The control panel of a bedside medical machine closes the top of its housing and forms part of the fire enclosure. Take the midpoint between the carrying handle's two M5 screws, which stand at y ±58.5, as the datum. The housing's opening is an octagon from x −22 to 122 and y −85 to 85. A steel arch, 36 mm wide in x, crosses under the handle 4 mm below the housing's top, and the handle is screwed down to it through the panel. The panel carries three potentiometers (M7 bush, locating tab 7.8 mm off axis, 300° of turn, 21 mm knobs), two M8 lamps and a snap-in switch for a 19.4 × 22 mm cut-out. A tongue bonded behind the front edge, needing 8 mm of flat back, hooks under the housing. 400 are needed a year.

The middle of the panel has to lie on the arch while its edge lies on the housing, 4 mm higher. So the panel is a shallow tray: a 10 mm rim that overlaps the opening by 6 mm, and a field sunk by 4 mm. The handle's screws then clamp the field straight onto steel, and lifting loads don't bend the plastic.

It is vacuum-formed in black flame-retardant ABS, 1.9 mm thick. The wall between rim and field slopes 2 mm over its 4 mm height, so the sheet releases from the tool. The octagon measures 156 × 182 mm.

All holes are routed in one setting. Each potentiometer has a 7.3 mm hole and a 3 mm hole for its tab, which keeps the body from turning with the knob. Dials stand at least 50 mm apart, so fingers fit between the knobs. Eleven scale marks round each dial are cut 0.4 mm deep; they can't be wiped off, and 1.5 mm of sheet remains.

The switch's cut-out is centred at x 99, y 56, and the panel's cut corner sets how far from the handle it can stand. Only 2 mm farther forward, the switch's 21 × 24 mm bezel would run 0.24 mm into the foot of the sloping wall and couldn't sit flat. Here the bezel is 1.3 mm clear.

The model, in CadQuery:

```python
"""Panel. The datum midway between the handle's screws is at x = 47, y = 0 here, and the housing's top is at z = 129."""

import math
import cadquery as cq

SIDES = (-1, 1)  # near, far
TOP_Z = 129
PANEL_X, PANEL_Y, PANEL_CORNER, PANEL_T, PANEL_RIM, PANEL_SINK = (19, 175), 91, (21, 25), 1.9, 10, 4
FIELD_Z = TOP_Z + PANEL_T - PANEL_SINK
DIALS = {"extension": (81, -25), "flexion": (137, -25), "speed": (137, 25)}
LAMPS = [(106, -25), (96, 25)]
MAINS_SWITCH, MAINS_CUT = (146, 56), (19.4, 22)  # the switch's 21 x 24 bezel clears the foot of the sloping wall by 1.3
DIAL_HOLE, DIAL_TAB, DIAL_TURN, LAMP_HOLE = 7.3, 7.8, 300, 8.1
TICKS, TICK_R, TICK_W, TICK_DEEP = 11, (13, 16), 1, 0.4
HANDLE_X = 47
HANDLE_Y = 58.5


def pairs(x, y):
    return [(x, side * y) for side in SIDES]


def plan(corners, radius, z):
    """A closed outline, symmetric about the centre line, from its corners on the far side."""
    points = [(x, y, z) for x, y in corners] + [(x, -y, z) for x, y in reversed(corners)]
    wire = cq.Wire.makePolygon([cq.Vector(*p) for p in points], close=True)
    return wire.fillet2D(radius, wire.Vertices())


def panel_outline(inset, radius, z):
    """The panel's octagon, moved inward."""
    (x0, x1), (dx, dy) = PANEL_X, PANEL_CORNER
    along_x, along_y = inset * math.tan(math.atan2(dy, dx) / 2), inset * math.tan(math.atan2(dx, dy) / 2)
    return plan([(x0 + inset, PANEL_Y - dy - along_y), (x0 + dx + along_x, PANEL_Y - inset), (x1 - dx - along_x, PANEL_Y - inset), (x1 - inset, PANEL_Y - dy - along_y)], radius, z)


def panel_form(out):
    """The solid above the panel's face, or with out = PANEL_T above its back."""
    top, floor = TOP_Z + PANEL_T - out, FIELD_Z - out
    rim, mouth, field = panel_outline(-8, 8, top), panel_outline(PANEL_RIM - 0.6 * out, 3 + out, top), panel_outline(PANEL_RIM + 2 - 0.6 * out, 3 + out, floor)
    well = cq.Workplane(obj=cq.Solid.makeLoft([field, mouth], True))
    form = cq.Workplane(obj=rim).toPending().extrude(6 + out).union(well)
    if out:
        form = form.faces("<Z").edges().fillet(out)
    return form


def panel_holes():
    """x, y and diameter."""
    return [*[(x, y, DIAL_HOLE) for x, y in DIALS.values()], *[(x + DIAL_TAB, y, 3) for x, y in DIALS.values()], *[(x, y, LAMP_HOLE) for x, y in LAMPS], *[(x, y, 5.5) for x, y in pairs(HANDLE_X, HANDLE_Y)]]


back, face = panel_form(PANEL_T), panel_form(0)
outline = cq.Workplane(obj=panel_outline(0, 2, TOP_Z - 10)).toPending().extrude(20)
panel = back.cut(face).intersect(outline)

holes = cq.Workplane("XY", origin=(0, 0, FIELD_Z))
for x, y, d in panel_holes():
    holes = holes.moveTo(x, y).circle(d / 2)
panel = panel.cut(holes.extrude(-PANEL_T))

mains = cq.Workplane("XY", origin=(*MAINS_SWITCH, FIELD_Z)).rect(*MAINS_CUT).extrude(-PANEL_T).edges("|Z").fillet(1)
panel = panel.cut(mains)

for x, y in DIALS.values():  # the dials' scales
    scale = (
        cq.Workplane("XY", origin=(x, y, FIELD_Z))
        .polarArray(sum(TICK_R) / 2, 180 - DIAL_TURN / 2, DIAL_TURN, TICKS)
        .slot2D(TICK_R[1] - TICK_R[0] + TICK_W, TICK_W)
        .extrude(-TICK_DEEP)
    )
    panel = panel.cut(scale)

result = panel
```
